Two a year: the catch that locks a small nylon ratchet drum. Datum is the catch's pivot, a fixed spacer 6 mm in diameter and 3 mm long. The drum's centre is 14 mm to the right and 11.2 mm up. It has sixteen teeth between radii of 10.4 and 12 mm, 2.7 mm thick, with flanks that slope by 8°. Its lowest tooth pushes to the right with up to 18 N.

An actuator's 1.5 mm pin, 21 mm to the left of the pivot, moves straight up by 3.7 mm to free the drum. It pulls with 2.9 N and must manage while the tooth still pushes with 7 N. Allow for a friction of 0.6. A spring returns the pin. With no power the catch has to hold.

The lowest tooth lies level with the pivot, so a hook 14 mm out is pulled straight away from the pivot and the load hardly turns it. Its face slopes by 8° like the teeth: too little to throw it out, enough to ease lifting. Freeing it under 7 N takes 7 × (0.6 − 0.14) × 14/21 = 2.15 N for the hook's face. The bore rubs on the spacer at a radius of 3 mm, and there the 7 N sideways meets 3.2 N from the hook and 2.9 N from the pin, which both push the pawl up: √(7² + 6.1²) = 9.3 N, which takes 9.3 × 0.6 × 3/21 = 0.8 N. That makes 2.95 N, just over the actuator's 2.9 N, so as drawn the pawl misses. The longer tail earns that ratio, but it must grow further: with PAWL_TAIL at 24 mm, and the actuator moved out by 3 mm to suit, the pin needs 1.9 + 0.7 = 2.6 N, and the same stroke still clears the teeth by 0.7 mm.

The 3.7 mm stroke turns the pawl by 10°. The hook drops 2.4 mm and clears the teeth by 1 mm. A short slot in the tail lets the pin move straight while the tail swings.

I laser-cut it from 1.5 mm stainless 304, ream the bore to 6.1 mm for the spacer, and tumble it so that the hook doesn't chew the nylon. Behind the hook the arm is 2.6 mm deep, where 18 N gives about 31 MPa.

The part in CadQuery (millimetres):

```python
"""Pawl. Its hook slopes with the teeth's flanks: too little to be thrown out, enough to ease its lifting under load."""

import math
import cadquery as cq

SPACER_D = 6
RATCHET_TOOTH = 1.6
RATCHET_FLANK = 8
FLANK = math.tan(math.radians(RATCHET_FLANK))
PAWL_HOOK = 14
PAWL_TAIL = 21
PAWL_T = 1.5
PAWL_HUB = 10
PAWL_W = 2.5
PAWL_PLAY = 0.1
SMA_PIN = 1.5

below, point = -RATCHET_TOOTH / 2 - 0.5, RATCHET_TOOTH / 2 - 0.2
hook = (
    cq.Workplane("XY")
    .polyline([
        (0, -PAWL_HUB / 2 + 0.5),
        (PAWL_HOOK + PAWL_W, below - PAWL_W),
        (PAWL_HOOK + PAWL_W, point - 0.5),
        *[(PAWL_HOOK + FLANK * y, y) for y in (point, below)],
        (PAWL_HOOK / 2, below),
        (0, PAWL_W),
    ])
    .close()
    .extrude(PAWL_T)
)
tail = (
    cq.Workplane("XY")
    .center(-PAWL_TAIL / 2, 0)
    .slot2D(PAWL_TAIL + 1.6 + 2 * PAWL_W, 2 * PAWL_W)
    .extrude(PAWL_T)
)
pawl = (
    cq.Workplane("XY")
    .circle(PAWL_HUB / 2)
    .extrude(PAWL_T)
    .union(hook)
    .union(tail)
    .pushPoints([(0, 0)])
    .circle((SPACER_D + PAWL_PLAY) / 2)
    .cutBlind(PAWL_T)
    .pushPoints([(-PAWL_TAIL - 0.1, 0)])
    .slot2D(1 + SMA_PIN + 0.3, SMA_PIN + 0.3)
    .cutBlind(PAWL_T)
)

result = pawl
```
